- A reducer's fastest gear, on the nose of the motor-driven shaft; 1,750 rpm, reversing.
- Measure forward from the shaft's shoulder.
- Shaft: seat 35.02 mm; key 10 x 8 x 32, sunk 5 mm, centred at 19; circlip at 38.
- Mating wheel: 72 teeth, normal module 2, 20° pressure angle, helix 13.06° right-hand, 34 wide, centred at 19; centres 116 mm.
- The pair reduces speed 1.756 times.
- At assembly it is screwed endwise into the wheel's teeth, out of sight.
- Load: 122 N m, moderate shocks, oil splash.
- Pulled off forward for bearing changes.
- Make 600 a year.

72 / 1.756 gives 41 teeth on an 84 mm pitch circle. They are left-hand, to mesh with the wheel's right-hand teeth. The tooth force is 122 / 0.042 = 2.9 kN. The gear is a plain 38 mm long cylinder that fills the space from shoulder to circlip, so it needs no separate hub.

Because it enters the mesh blind, the tooth ends are bevelled 30°. This also removes the sharp corner that a helical tooth would have there. At the pitch line 34.8 mm of full tooth remains for the 34 mm wheel.

I turn it from 31CrMoV9, broach the keyway, finish-hob, nitride, and grind the bore true to the teeth. The key carries 7 kN over 22 by 2.5 mm, or 127 MPa. Two M8 puller threads open forward on a 58 mm circle, between bore and tooth roots and a quarter turn from the keyway.

CAD program (build123d, mm):

```python
"""First pinion. The shaft's shoulder is at z = 202, and forward is toward -z."""

import math
from build123d import *

CENTRES = 116
M1, Z1, Z2, MESH1 = 2, 41, 72, 183
HELIX1 = math.degrees(math.acos(M1 * (Z1 + Z2) / (2 * CENTRES)))
PRESSURE_ANGLE, BACKLASH, HUB_R = 20, 0.1, 3  # each gear's share of the backlash; the radius at its hub
BEVEL = 30  # on the pinions' tooth ends: it leads them into mesh, and leaves no acute corner to chip
FIRST_PINION = (M1, Z1, -HELIX1, MESH1, 38)
PULL_D, PULL_CORE, PULL_TAP, PULL_DRILL = 8, 6.8, 16, 20  # two M8 puller threads in each gear of the first pair
PINION_PULL = (58, -1)
IN_HUB = (164, 202, 62)
IN_KEY = (10, 8, 32, 5, 3.3)
GEAR_SEAT = 35
UP = (Align.CENTER, Align.CENTER, Align.MIN)


def polar(d, angle):
    return d / 2 * math.cos(math.radians(angle)), d / 2 * math.sin(math.radians(angle))


def rounded(points):
    """A face from corners (u, v) or (u, v, radius)."""
    with BuildSketch() as face:
        with BuildLine():
            Polyline([p[:2] for p in points], close=True)
        make_face()
        for p in points:
            if len(p) > 2:
                fillet(face.vertices().sort_by_distance((*p[:2], 0))[0], p[2])
    return face.sketch


def turned(profile):
    """A body of revolution about z from corners (diameter, z) or (diameter, z, radius)."""
    with BuildPart() as body:
        with BuildSketch(Plane.XZ):
            add(rounded([(d / 2, *rest) for d, *rest in profile]))
        revolve(axis=Axis.Z)
    return body.part


def drilled(d, depth, thread=None, tapped=0):
    """A blind hole down from z = 0 with its drill point, and a plain thread in its mouth."""
    mouth = [(thread, 0), (thread, -tapped), (d, -tapped)] if thread else [(d, 0)]
    return turned([(0, 0), *mouth, (d, -depth), (0, -depth - d / 2 * math.tan(math.radians(20)))])


def pitch_d(gear):
    return gear[0] * gear[1] / math.cos(math.radians(gear[2]))


def tip_d(gear):
    return pitch_d(gear) + 2 * gear[0]


def face_ends(gear):
    return gear[3] - gear[4] / 2, gear[3] + gear[4] / 2


def lead(gear):
    return math.pi * pitch_d(gear) / math.tan(math.radians(gear[2]))


def teeth(gear):
    """Involute helical teeth with the root that a hob leaves. At mid-face a tooth points along +x."""
    m, z, helix, _, width = gear
    r, alpha = pitch_d(gear) / 2, math.atan(math.tan(math.radians(PRESSURE_ANGLE)) / math.cos(math.radians(helix)))
    half_gap, corner = math.pi * r / z / 2 + BACKLASH / 2, 0.28 * m
    deep = 1.25 * m - corner
    flank = []  # radius, and angle from the middle of the gap
    for slide in (k / 4 * deep / math.tan(alpha) for k in (0, 0.5, 1.2, 2.4, 4)):
        reach = 1 + corner / math.hypot(slide, deep)
        roll = (slide - half_gap + deep * math.tan(alpha) + corner / math.cos(alpha)) / r
        flank.append((math.hypot(slide * reach, r - deep * reach), math.atan2(slide * reach, r - deep * reach) - roll))
    form = flank[-1][0]
    for radius in (form + (r + m - form) * k / 5 for k in range(1, 6)):
        press = math.acos(r * math.cos(alpha) / radius)
        flank.append((radius, half_gap / r + math.tan(press) - press - math.tan(alpha) + alpha))
    twist = 360 * width / lead(gear)
    gaps = [[[polar(2 * radius, (k + 0.5) * 360 / z - twist / 2 + side * math.degrees(angle)) for radius, angle in flank] for side in (-1, 1)] for k in range(z)]
    edges = []
    for (left, right), (after, _) in zip(gaps, gaps[1:] + gaps[:1]):
        edges += [Edge.make_spline(left[::-1] + right), Edge.make_line(right[-1], after[-1])]
    return Pos(0, 0, face_ends(gear)[0]) * Solid.extrude_linear_with_rotation(Face(Wire(edges)), (0, 0, 0), (0, 0, width), twist)


def bevel(gear, way, to=None):
    """From under the root out to the tip, or to a diameter, on the face that looks this way."""
    d, z, to = tip_d(gear) - 4.8 * gear[0], face_ends(gear)[way > 0], to or tip_d(gear)
    return [(d, z), (to, z - way * (to - d) / 2 * math.tan(math.radians(BEVEL)))]


def bevelled(gear):
    clear = tip_d(gear) + 2
    with BuildPart() as pinion:
        add(teeth(gear))
        for way in (-1, 1):
            add(turned([*bevel(gear, way, clear), (clear, face_ends(gear)[way > 0] + way)]), mode=Mode.SUBTRACT)
    return pinion.part


def puller_holes(gear, circle, way):
    """On one face of a gear, a quarter turn from its keyway."""
    return [Plane((0, side * circle / 2, face_ends(gear)[way > 0]), z_dir=(0, 0, way)) for side in (-1, 1)]


gear = FIRST_PINION
hub = IN_HUB
bore = GEAR_SEAT
key = IN_KEY
pull = PINION_PULL

start, end, d = hub
with BuildPart() as wheel:
    add(bevelled(gear) if gear == FIRST_PINION else teeth(gear))
    with Locations((0, 0, start)):
        Cylinder(d / 2, end - start, align=UP)
        roots = [e for e in wheel.edges().filter_by(GeomType.CIRCLE) if start < round(e.center().Z) < end]
        if roots:
            fillet(roots, HUB_R)
        Box(bore / 2 + key[4], key[0], end - start, align=(Align.MIN, Align.CENTER, Align.MIN), mode=Mode.SUBTRACT)
    add(turned([(0, start), (bore + 2, start), (bore, start + 1), (bore, end - 1), (bore + 2, end), (0, end)]), mode=Mode.SUBTRACT)
    if pull:
        with Locations(*puller_holes(gear, *pull)):
            add(drilled(PULL_CORE, PULL_DRILL, PULL_D, PULL_TAP), mode=Mode.SUBTRACT)

result = wheel.part
```
